Each arm of a drone ends in a round tube, and a flat brushless motor must stand on it. This part joins the two. Datum: the motor's axis, x along the tube.

- Motor above: four M3 threads on a 25 mm circle, in a 33 mm round base with four arms, 9 mm wide and 24 mm long from the axis. The threads lie midway between the arms; the base may stand at any angle to the tube. The spinning bell is 55 mm across and starts 5 mm above the base's underside.
- Clamps below: M3 threads at (±17, ±13), each clamp 6 mm long along x.
- The tube is 18 mm across; its top lies 3 mm below the clamps' upper faces.
- Loads: 30 N upwards and 0.8 N·m about the motor's axis, with vibration.
- Outdoors; every gram at the arm's tip counts.
- 900 a year.

A flat plate is enough, routed from 2 mm woven carbon laminate to 42 × 35 mm with 4 mm corners. That leaves 2.4 mm of material outside the clamp holes.

The motor's screws come from below, and their 3 mm heads must fit over the tube. On the tube's centre line they would touch its crown, so I place the four holes at 45°. There they lie 8.8 mm to each side, where the tube has curved away, and they also stay between the clamps.

The clamp screws go in from above at (±17, ±13). Low button heads there sit outside the motor's round base, between its arms, and pass under the bell.

Thrust bends the plate between the clamps: 15 N × 8.2 mm = 122 N·mm. Across the 11 mm centre bore 24 mm of width remains, so the stress is 8 MPa.

CAD program (CadQuery, mm):

```python
"""Motor plate."""

import cadquery as cq

PLATE_T = 2
M3_CLEAR = 3.2
CLAMP_PITCH = 26
MOUNT_X = 17  # motor clamps, each way from the motor's axis
MOTOR_PLATE, MOTOR_PLATE_R, MOTOR_PLATE_BORE = (42, 35), 4, 11
MOTOR_PCD = 25  # four M3 of a 55 mm outrunner

plate = (
    cq.Workplane("XY")
    .rect(*MOTOR_PLATE)
    .extrude(PLATE_T)
    .edges("|Z")
    .fillet(MOTOR_PLATE_R)
    .faces(">Z")
    .workplane(origin=(0, 0, PLATE_T))
    .hole(MOTOR_PLATE_BORE)
    .rarray(2 * MOUNT_X, CLAMP_PITCH, 2, 2)
    .hole(M3_CLEAR)
    .polarArray(MOTOR_PCD / 2, 45, 360, 4)
    .hole(M3_CLEAR)
)

result = plate
```
